A control stand rests on this part, which spreads the load of its single post to the workshop floor. The post is a steel tube, 50 × 90 mm outside, standing upright on the part's centre. The stand weighs about 54 kg, with its centre of mass within 100 mm of the post, and an operator may lean on the controls, 1.5 m up, with 200 N from any side. Four M12 floor anchors hold the part down; their places are free within a square of 350 mm round the post. The floor is concrete, swept and sometimes damp. 150 a year are needed.

Leaning on the controls makes 200 × 1.5 = 300 N m, far more than the weight's offset. With the anchors on a 270 mm square, the pair on the lifting side holds about 1,110 N.

The plate bends most beside the post's broad side, 110 mm from the anchors: 1,110 × 110 / (320 × 10² / 6) = 23 MPa. So 10 mm of S235 is far from yielding, and it keeps a tall stand from nodding.

It is a laser-cut square of 320 mm with 20 mm corners and four 13.5 mm holes. The post is welded on before coating, so the joint is sealed against damp as well.

The part in CadQuery (millimetres):

```python
"""Floor plate."""

import cadquery as cq

CLEAR = {3: 3.4, 4: 4.5, 5: 5.5, 6: 6.6, 8: 9, 10: 11, 12: 13.5}
BASE_W, BASE_T, BASE_HOLE = 320, 10, 135

result = (
    cq.Workplane("XY")
    .rect(BASE_W, BASE_W)
    .extrude(BASE_T)
    .edges("|Z")
    .fillet(20)
    .faces(">Z")
    .workplane(origin=(0, 0, BASE_T))
    .rarray(2 * BASE_HOLE, 2 * BASE_HOLE, 2, 2)
    .hole(CLEAR[12])
)
```
